A bellows along a gantry beam folds up inside the housing at each end of the beam. It needs a wall across the housing to be screwed to.

Measure y rearward from the beam's middle and z from the floor. Inside, the housing runs from y = -178 to 188, with its roof at z = 1233 and 8 mm radii in the roof's corners; your part is welded in there. The front wall reaches down only to a step at z = 1043; below that the housing runs forward to y = -463. The beam fills y = -100 to 100 and z = 845 to 1105, with ribs up to 1109 and a foot flange out to ±125. The finished housing is lowered over the beam from above.

The bellows' end frame is 24 mm wide. Its front leg starts at y = -157 and hangs to z = 850; its roof's top is at z = 1165. It has two M5 screws, at y = -18 and 80, z = 1127, which are driven from the bellows' side only.

The pull is light. 60 a year.

Since the housing comes down over the beam, the wall can't be a closed ring. I make it a portal, open at the bottom: a flat piece of 2 mm DC01, laser-cut, with its upper corners rounded to 8 mm to fit the housing.

The gap for the beam runs from y = -133 to 128 and up to z = 1113. That leaves 8 mm in front of the foot flange, 3 mm behind it and 4 mm over the ribs. The front leg of the portal ends exactly where the bellows' front leg does, so the end frame has sheet behind its full 24 mm.

Both legs stop at z = 850, level with the bellows' lower edge. The front one is welded to the housing only above the step, and hangs free for its last 200 mm or so. That will do, as it only backs the end frame there: both screws are at the top.

The screws can't be held from behind, so two 7 mm holes take the collars of M5 weld nuts.

The model, in CadQuery:

```python
"""Bellows wall. y runs rearward from the machine's front, with the beam's middle at y = 3460; z runs up from the floor; x = 0 is the middle of the sheet."""

import cadquery as cq

NUT_PILOT = {4: 6, 5: 7, 6: 8}  # by thread size: a weld nut's centring collar, and the hole for it
HOOD_T = 2
HOOD_R = 8
HOOD_Y = (2995, 3280, 3650, 3810)  # front, step, back of the tall part, tail
HOOD_Z = (590, 715, 1045, 1235)  # hem, tail, step, top
BEAM_GAP_Y, BEAM_GAP_Z = (3327, 3588), 1113
X_PLEATS_EYE = 38  # the end frame's screws below the roof
X_BELLOWS_TOP = 1165
X_BELLOWS_LEG = 315
X_BELLOWS_TABS = (3442, 3540)
X_BELLOWS_EYE = X_BELLOWS_TOP - X_PLEATS_EYE


def at_x(x):
    """Workplane (y, z) that faces right."""
    return cq.Workplane("YZ", origin=(x, 0, 0))


def window(x, y, depth, radius=4):
    """A cutter for a rounded rectangle between two pairs of limits."""
    return (
        at_x(-depth / 2)
        .moveTo(x[0], y[0])
        .rect(x[1] - x[0], y[1] - y[0], centered=False)
        .extrude(depth)
        .edges("|X")
        .fillet(radius)
    )


front, back, top, hem = HOOD_Y[1] + HOOD_T, HOOD_Y[2] - HOOD_T, HOOD_Z[3] - HOOD_T, X_BELLOWS_TOP - X_BELLOWS_LEG
holes = (
    at_x(-HOOD_T / 2)
    .pushPoints([(y, X_BELLOWS_EYE) for y in X_BELLOWS_TABS])
    .circle(NUT_PILOT[5] / 2)
    .extrude(HOOD_T)
)
wall = (
    at_x(-HOOD_T / 2)
    .polyline([(front, hem), (back, hem), (back, top), (front, top)])
    .close()
    .extrude(HOOD_T)
    .edges("|X and >Z")
    .fillet(HOOD_R)
    .cut(window(BEAM_GAP_Y, (0, BEAM_GAP_Z), 2 * HOOD_T))
    .cut(holes)
)

result = wall
```
